This shaft carries a yacht's steering wheel and drives the rudder chain. Positions run aft from the sprocket's mid-plane:

- front bearing 6004 (20 × 42 × 12), from -33 to -21
- sprocket, bore 25, from -4.5 to 35.5
- rear bearing 6005 (25 × 47 × 12), from 100 to 112
- a friction brake that grips a 31 mm diameter, from 113 to 132
- wheel hub, bore 25, from 158 to 202, then a 6 mm washer and an M16 domed nut

Sprocket and hub each take a standard 8 × 7 × 36 key. Both bearings and the sprocket go on from the front. The wheel puts in 130 Nm, and the chain then pulls 4.6 kN across the shaft. The bearings are sealed, but salt water reaches the rest. Make 200 a year.

Bending peaks at the sprocket: 4.63 kN × 27 × 106 / 133 = 100 Nm. At 24.95 diameter, less a 4 mm keyway, that and 130 Nm of torsion give about 115 MPa. Stainless 316 yields at 205 and stands the salt, so I turn the shaft from it, mill the keyways and passivate it.

The diameters step up from the front. The 20 mm journal ends against the step to 24.95. Sprocket and rear bearing slide over that slip diameter, and only the last 12 mm, at 25.008, grip the bearing. A 31 mm collar from 112 to 158 stops the rear bearing, gives the brake its surface and stops the hub.

The front journal ends 0.5 inside its bearing, so a washer under an M8 end screw can draw the bearing home. Likewise the hub's seat ends 4 short of the hub, so the nut clamps the hub and not the shaft. Both keyways lie on the same side, in one milling set-up.

The part in FreeCAD (millimetres):

```python
"""Shaft. Along z, which is y in the product; the sprocket runs at z = 0."""

import FreeCAD as App
import Part
from FreeCAD import Vector

BOSS_Y = 112
WHEEL_Y = 180
HUB_L = 44
SHAFT_D, JOURNAL_D, SHOULDER_D, NUT_THREAD, THREAD_L = 25, 20, 31, 16, 27
BEARING_W = 12
BEARING_Y = -33
SEAT_TIGHT = 0.008
SLIP = 0.05
DRAW_GAP, END_TAP = 0.5, 18  # a screw in the shaft's end draws the front bearing on
KEY_H = 7
KEY_L = 36
KEY_SUNK = 4
KEY_SEAT = 7.97
SPROCKET_KEY_Y = 16.5
HUB_Y = WHEEL_Y - HUB_L / 2
KEY_Y = WHEEL_Y - 2
JOURNAL_R, SEAT_R, SLIP_R = (JOURNAL_D + SEAT_TIGHT) / 2, (SHAFT_D + SEAT_TIGHT) / 2, (SHAFT_D - SLIP) / 2
JOURNAL_END, SEAT_END = BEARING_Y + BEARING_W, HUB_Y + HUB_L - 4
SHAFT_FRONT = [(JOURNAL_R - 0.5, BEARING_Y + DRAW_GAP), (JOURNAL_R, BEARING_Y + DRAW_GAP + 1), (JOURNAL_R, JOURNAL_END), (SLIP_R - 0.5, JOURNAL_END),
               (SLIP_R, JOURNAL_END + 0.5), (SLIP_R, BOSS_Y - BEARING_W - 1), (SEAT_R, BOSS_Y - BEARING_W), (SEAT_R, BOSS_Y), (SHOULDER_D / 2, BOSS_Y)]
SHAFT_REAR = [(NUT_THREAD / 2 - 1.5, SEAT_END + THREAD_L), (NUT_THREAD / 2, SEAT_END + THREAD_L - 1.5), (NUT_THREAD / 2, SEAT_END + 4),
              (NUT_THREAD / 2 - 1.5, SEAT_END + 4), (NUT_THREAD / 2 - 1.5, SEAT_END), (SLIP_R - 0.5, SEAT_END), (SLIP_R, SEAT_END - 0.5),
              (SLIP_R, HUB_Y), (SHOULDER_D / 2, HUB_Y)]


def keyway(z):
    x, r = SHAFT_D / 2 - KEY_SUNK, KEY_SEAT / 2
    top, bottom = z + KEY_L / 2 - r, z - KEY_L / 2 + r
    outline = Part.Wire([
        Part.Arc(Vector(x, r, top), Vector(x, 0, top + r), Vector(x, -r, top)).toShape(),
        Part.LineSegment(Vector(x, -r, top), Vector(x, -r, bottom)).toShape(),
        Part.Arc(Vector(x, -r, bottom), Vector(x, 0, bottom - r), Vector(x, r, bottom)).toShape(),
        Part.LineSegment(Vector(x, r, bottom), Vector(x, r, top)).toShape(),
    ])
    return Part.Face(outline).extrude(Vector(KEY_H, 0, 0))


profile = [*SHAFT_FRONT, *SHAFT_REAR[::-1], (0, SHAFT_REAR[0][1]), (0, SHAFT_FRONT[0][1]), SHAFT_FRONT[0]]
part = Part.Face(Part.makePolygon([Vector(r, 0, z) for r, z in profile])).revolve(Vector(0, 0, 0), Vector(0, 0, 1), 360)
end_tap = Part.makeCylinder(8 / 2, END_TAP, Vector(0, 0, BEARING_Y + DRAW_GAP))

result = part.cut(keyway(SPROCKET_KEY_Y)).cut(keyway(KEY_Y)).cut(end_tap)
Part.show(result)
```
